Design the block that holds the lower end of a robot's lifting screw. The datum is the screw's axis at the upper face of its bearings.

- Bearings: a pair of angular contact bearings, 15 × 32 × 9 each, 18 high together. Their outer rings must be clamped without play.
- A flat cap, 46 square with a 27 bore, closes them from above. It has M4 holes on a 34 square.
- A vertical frame plate stands 39.5 behind the axis. It has M6 clearance holes 12 to each side of the axis, 6.4 and 19.4 below the datum.
- Load: 4,000 N peak along the screw, up or down.
- Under the bearings a Ø20 collar turns, from 18 to 28 below the datum, and then a Ø25 lock nut.
- A carriage passes 32 to the right of the axis.
- 120 a year; clean room.

The thrust acts 39.5 mm in front of the plate, so the block is a short cantilever: 4,000 N × 39.5 mm = 158 N m. Tilting about its lower edge, it pulls each of the two upper M6 screws with about 3.8 kN. Threads 14 mm deep in the back take that.

It is milled from 6061, with the bearing seat and the back face in one set-up, because their squareness sets the screw upright.

The seat is Ø32 and 17.6 mm deep. The 18 mm pair therefore stands 0.4 mm proud, and the cap nips the outer rings before it touches the block. Under the seat a 7.4 mm floor carries the downward thrust on a 2.5 mm wide shoulder. Its Ø27 bore clears the turning collar.

The block is 46 mm wide, like the cap, which leaves 9 mm to the carriage. At 25 mm high it ends 2.6 mm above the lock nut.

The model, in build123d:

```python
"""Bearing block. Holds the ball screw's pair of angular contact bearings; the cap nips their outer rings.

Its top is z = 0, which lies 0.4 mm below the datum at the bearings' upper face; the frame plate is toward +y."""

from build123d import *

LEAD_IN = 0.5  # chamfer on pilots and seats
BODY_W = 360
SKIN_T = 1.5
UPRIGHT_T = 20
RAIL_PLATE_Y = BODY_W / 2 - SKIN_T - UPRIGHT_T
SCREW_AT = (-124, 119)
SCREW_BEARING = (32, 9)
PILLOW_W = 46
PILLOW_H = 25
PILLOW_SCREWS = (24, 13)
CAP_SCREWS = 34
CAP_NIP = 0.4
THREAD = {3: 0.5, 4: 0.7, 5: 0.8, 6: 1, 8: 1.25}
DOWN = (Align.CENTER, Align.CENTER, Align.MAX)
OVER = Rot(180, 0, 0)
FACING = {"+x": Rot(0, 90, 0), "-x": Rot(0, -90, 0), "+y": Rot(-90, 0, 0), "-y": Rot(90, 0, 0), "+z": Rot(0, 0, 0), "-z": OVER}


def grid_of(across, along, about=(0, 0)):
    return [(about[0] + i * across / 2, about[1] + j * along / 2) for i in (-1, 1) for j in (-1, 1)]


def on(points, z, facing="+z"):
    """Places on a level face; their own z looks out of it."""
    return [Pos(x, y, z) * FACING[facing] for x, y in points]


def drilled(places, d, depth):
    with Locations(*places):
        Cylinder(d / 2, depth, align=DOWN, mode=Mode.SUBTRACT)


def tapped(places, d, depth):
    """A blind thread, drilled two pitches deeper."""
    drilled(places, d, depth)
    drilled(places, round(d - THREAD[d], 1), depth + 2 * THREAD[d])


def seat(places, d, depth, lead_in=LEAD_IN):
    """A bore with its lead-in."""
    drilled(places, d, depth)
    with Locations(*places):
        Cone(d / 2, d / 2 + lead_in, lead_in, align=DOWN, mode=Mode.SUBTRACT)


PILLOW_BACK = RAIL_PLATE_Y - SCREW_AT[1]
CAP_BORE, PILLOW_SEAT = SCREW_BEARING[0] - 5, 2 * SCREW_BEARING[1] - CAP_NIP

with BuildPart() as block:
    with Locations((0, -PILLOW_W / 2, 0)):
        Box(PILLOW_W, PILLOW_W / 2 + PILLOW_BACK, PILLOW_H, align=(Align.CENTER, Align.MIN, Align.MAX))
    seat(on([(0, 0)], 0), SCREW_BEARING[0], PILLOW_SEAT)
    drilled(on([(0, 0)], 0), CAP_BORE, PILLOW_H)
    tapped(on(grid_of(CAP_SCREWS, CAP_SCREWS), 0), 4, 9)
    tapped([Pos(x, PILLOW_BACK, z) * FACING["+y"] for x, z in grid_of(*PILLOW_SCREWS, about=(0, -PILLOW_H / 2))], 6, 14)

result = block.part
```
